In an electric gripper the gearmotor's shaft must drive a gear of 18 teeth, module 1, 20° pressure angle and 6 mm face width, and raise the torque by at least 1.4 times. With the motor's axis as datum, the driven gear's axis is 15.3 mm away, and the shaft is 4.98 mm across with a flat 1.99 mm from its axis; both gears run in a greased chamber 7 mm deep. The motor gives 1.5 Nm, 2.2 Nm at peak, in both directions, and production needs 200 pinions a year.

An 18-tooth gear and a ratio of at least 1.4 leave 12 teeth, which gives 1.5. Twelve teeth of 20° would be undercut at the root, so the profile is shifted outward by 0.3 mm. That also suits the 15.3 mm centre distance, where unshifted gears would need 15.

At peak the tooth force is 2.2 Nm / 6 mm = 367 N. Over a 6 mm face, with a form factor of 0.25 for an unshifted tooth, that is about 245 MPa at the root. As it reverses, plastic or aluminium would tire under it, while steel carries it.

The flanks of soft C45 wouldn't last, though. At the pitch point they are curved to radii of 2.4 and 3.6 mm, and 390 N square to them over 6 mm gives a contact pressure of about 1,280 MPa at peak and 1,060 MPa at 1.5 Nm, where unhardened C45 endures about 600 MPa. So the pinion is of 16MnCr5, with the finished teeth case-hardened to about 60 HRC, 0.15 mm deep, which endures about 1,500 MPa. The flanks of the 18-tooth gear bear the same pressure, so its designer is asked for the same steel and hardening.
 The blank is turned and drilled, and the teeth are hobbed and hardened. Only then is the bore wire-cut to a D, as hardening could take up its 0.02 mm of play on the shaft. The shaft's flat drives the pinion without key or grub screw. The root circle of 10.1 mm leaves 2.5 mm of wall round the bore.

A 7.8 mm hub stands 0.4 mm out on each side. Its length of 6.8 mm keeps the teeth off the walls of the 7 mm chamber.

CAD program (CadQuery, mm):

```python
"""Drive pinion. The gearmotor's pinion sits on a flat; an idler is one piece with its two ground journals."""

import math
import cadquery as cq


def polar(radius, angle):
    return (radius * math.cos(math.radians(angle)), radius * math.sin(math.radians(angle)))


GEAR_ROOM = 7
MODULE = 1
GEAR_WIDTH = 6
BACKLASH = 0.08
GEAR_HUB = GEAR_ROOM - 0.2
DRIVE_TEETH = 12
DRIVE_SHIFT = 0.3
MOTOR_SHAFT = 5
SHAFT_FLAT = 2
BUSH_WALL = 1.5


def gear_sketch(teeth, shift=0):
    """Involute spur teeth, 20 degrees, with one tooth centred on +x."""
    pitch = MODULE * teeth / 2
    base, root, tip = pitch * math.cos(math.radians(20)), pitch - (1.25 - shift) * MODULE, pitch + (1 + shift) * MODULE

    def half_tooth(radius):
        roll, at_pitch = math.acos(min(base / radius, 1)), math.radians(20)
        thick = MODULE * (math.pi / 2 + 2 * shift * math.tan(at_pitch)) - BACKLASH
        return math.degrees(thick / (2 * pitch) + math.tan(at_pitch) - at_pitch - math.tan(roll) + roll)

    middle = pitch + shift * MODULE
    step = 360 / teeth
    gear = cq.Workplane("XY").moveTo(*polar(root, -half_tooth(base)))
    for i in range(teeth):
        angle = i * step
        gear = (
            gear.lineTo(*polar(base, angle - half_tooth(base)))
            .threePointArc(polar(middle, angle - half_tooth(middle)), polar(tip, angle - half_tooth(tip)))
            .lineTo(*polar(tip, angle + half_tooth(tip)))
            .threePointArc(polar(middle, angle + half_tooth(middle)), polar(base, angle + half_tooth(base)))
            .lineTo(*polar(root, angle + half_tooth(base)))
            .threePointArc(polar(root, angle + step / 2), polar(root, angle + step - half_tooth(base)))
        )
    return gear.close()


def flatted():
    """The section of the gearmotor's shaft, its flat toward +y."""
    radius = MOTOR_SHAFT / 2
    half_flat = math.sqrt(radius**2 - SHAFT_FLAT**2)
    return (
        cq.Workplane("XY")
        .moveTo(-half_flat, SHAFT_FLAT)
        .threePointArc((0, -radius), (half_flat, SHAFT_FLAT))
        .close()
    )


# 16MnCr5, teeth case-hardened to about 60 HRC, 0.15 mm deep; the D bore is wire-cut afterwards
pinion = (
    gear_sketch(DRIVE_TEETH, DRIVE_SHIFT)
    .extrude(GEAR_WIDTH)
    .translate((0, 0, -GEAR_WIDTH / 2))
    .union(cq.Workplane("XY").cylinder(GEAR_HUB, MOTOR_SHAFT / 2 + BUSH_WALL - 0.1))
    .cut(flatted().extrude(2 * GEAR_HUB).translate((0, 0, -GEAR_HUB)))
)

result = pinion
```
